This bracket carries a 20 kg reel of welding wire on a robot's turning body, 200 a year. Measured from the top of the front one of two upright 25 mm posts, each with an M10 screw, the second post is 52 mm behind; the reel's spindle is 192 mm behind and 49 up, held by two M8 screws 36 mm apart on a level line, with a 6 mm wire-guide plate clamped between it and an upright plane 22 mm inboard of the posts' axes. The reel is 300 mm across, its near flange runs 18 mm outboard of the posts' axes and its middle 70 mm outboard, and a cable tie with an M5 stud is wanted on the inboard side, 8 mm ahead of the front post and 41 up.

The posts offer level faces and the spindle wants an upright one, so a single bend joins them. I use 6 mm S235, laser cut and folded to an angle.

The upright web is 250 mm long and 80 high. The reel hangs about 95 mm to the side of it, so 200 N twists it with 19 N m. The free part is 63 mm high where it leaves the foot, and there that makes about 25 MPa; plain bending adds little.

The foot is 96 mm long, which gives each post 22 mm of plate beyond its centre. Its width is set by the reel: it ends 14 mm outboard of the posts' axes, 4 mm short of the turning flange.

Holes are 11 mm for the post screws and 9 mm for the spindle's. The M5 hole is tapped through the web, so the tie needs no nut.

The model, in CadQuery:

```python
"""Reel arm. Its sizes are in the turning body's axes: x outboard, y rearward, z up. In the solid these are z, x and y,
with the web's inboard face at z = 0 and the top of the front post at (22, 109, 28)."""

import math
import cadquery as cq

CLEAR = {3: 3.4, 4: 4.5, 5: 5.5, 6: 6.6, 8: 9, 10: 11, 12: 13.5, 16: 17.5}
DISC_T = 18
REEL_POSTS = [(122, 22), (122, 74)]
TURRET_SEAT_Z = DISC_T - 1
REEL_POST_H = 92
REEL_X = 94
REEL_T = 6
SPINDLE_AT = (214, 158)
REEL_ARM, REEL_FOOT = (0, 250, 80), 42  # from y, to y, height; the foot's width
REEL_TIE = (14, 150)

# An angle: the web lies in the sketch as y and z, and the foot folds toward +x.
y0, y1, height = REEL_ARM
floor = TURRET_SEAT_Z + REEL_POST_H
foot_end = y0 + REEL_POSTS[0][1] + REEL_POSTS[1][1]
outer = 2 * REEL_T  # outer radius of the bend; the inner one is the thickness
bend_end = floor + outer

web = (
    cq.Workplane("XY")
    .polyline([
        (y0, bend_end),
        (foot_end, bend_end),
        (foot_end, floor + 17),
        (y1, floor + 9),
        (y1, floor + height),
        (y0, floor + height),
    ])
    .close()
    .extrude(REEL_T)
    .edges("|Z and >X").fillet(20)
    .edges(cq.selectors.NearestToPointSelector((foot_end, floor + 17, REEL_T / 2))).fillet(3)
    .edges(cq.selectors.NearestToPointSelector((y0, floor + height, REEL_T / 2))).fillet(3)
)

# The bend and the foot
s = math.sqrt(0.5)
foot = (
    cq.Workplane("YZ", origin=(y0, 0, 0))
    .moveTo(bend_end, 0)
    .threePointArc((bend_end - outer * s, outer - outer * s), (floor, outer))
    .lineTo(floor, REEL_FOOT)
    .lineTo(floor + REEL_T, REEL_FOOT)
    .lineTo(floor + REEL_T, outer)
    .threePointArc((bend_end - REEL_T * s, outer - REEL_T * s), (bend_end, REEL_T))
    .close()
    .extrude(foot_end - y0)
    .edges("|Y and >Z").fillet(5)
)

post_holes = (
    cq.Workplane("XZ", origin=(0, floor, 0))
    .pushPoints([(y, x - REEL_X) for x, y in REEL_POSTS])
    .circle(CLEAR[10] / 2)
    .extrude(-REEL_T)
)
spindle_holes = (
    cq.Workplane("XY")
    .center(*SPINDLE_AT)
    .pushPoints([(18, 0), (-18, 0)])
    .circle(CLEAR[8] / 2)
    .extrude(REEL_T)
)
tie_hole = cq.Workplane("XY").center(*REEL_TIE).circle(5 / 2).extrude(REEL_T)

result = web.union(foot).cut(post_holes).cut(spindle_holes).cut(tie_hole)
```
